- One of two fork plates at the foot of a palletizing robot's front boom.
- Datum: the foot pivot, x up the boom.
- Boom tube: 190.5 deep, 152.4 wide, 6.35 wall, starting at x = 200 mm. One plate lies on each flank.
- Pivot: a 50 mm shaft slides through both plates. Sleeves 60 across clamp each plate from both sides.
- Room: a carriage lies 118 below the pivot; the neighbouring boom comes within 110 of the centreline; a bearing block stands 45 outside the tube's flank.
- Load: about 75 kN along the boom in an emergency stop, shared by both plates, plus side loads as the robot turns.
- Millions of cycles, indoors. 600 a year.

Each plate carries 37.5 kN into a 50 mm shaft. In 25.4 mm plate that is 37,500 / (50 × 25.4) = 30 MPa of bearing pressure, and 10.5 MPa across the section beside the hole. The thickness is there for side loads, since the fork stands free of the tube for 200 mm.

The plate is S235, cut by laser, as deep as the tube and rounded at 95 mm about the pivot. That leaves 23 mm above the carriage and 15 beside the other boom.

It runs to x = 380, so 180 mm lap the tube. The far end is bevelled by 18 mm, down to 7.4, close to the tube's wall, so the stiffness jumps less at the weld: there the flank thickens from 6.35 to 13.8 mm, where a square end would make it 31.8. The shaft must slide through both plates, so the 50 mm hole is bored to size on the welded boom. Two 11 mm holes serve for clamping.

CAD program (CadQuery, mm):

```python
"""Front lower cheek."""

import math
import cadquery as cq

PLATE = 25.4
LEAD_IN = 1
TOOLING_HOLE = 11
SHAFT_D = 50
FRONT_DEEP = 190.5
FRONT_LOWER_TOP = 380
CHEEK_BEVEL = 18
CHEEK_TOOLING = [(-62, 0), (120, 0)]


def seat(work, d):
    """A fitted bore with a 30 degree lead-in."""
    return work.cskHole(d, d + 2 * LEAD_IN * math.tan(math.radians(30)), 60)


def cheek(deep, long, bevel):
    """A fork cheek: round about its pivot, bevelled where it ends on the tube."""
    return (
        cq.Workplane("XY")
        .moveTo(0, -deep / 2)
        .lineTo(long, -deep / 2)
        .lineTo(long, deep / 2)
        .lineTo(0, deep / 2)
        .threePointArc((-deep / 2, 0), (0, -deep / 2))
        .close()
        .extrude(PLATE)
        .faces(">Z")
        .edges(">X")
        .chamfer(bevel)
    )


piece = cheek(FRONT_DEEP, FRONT_LOWER_TOP, CHEEK_BEVEL)
piece = seat(piece.faces(">Z").workplane(origin=(0, 0, PLATE)), SHAFT_D)
result = (
    piece.faces(">Z")
    .workplane(origin=(0, 0, PLATE))
    .pushPoints(CHEEK_TOOLING)
    .hole(TOOLING_HOLE)
)
```
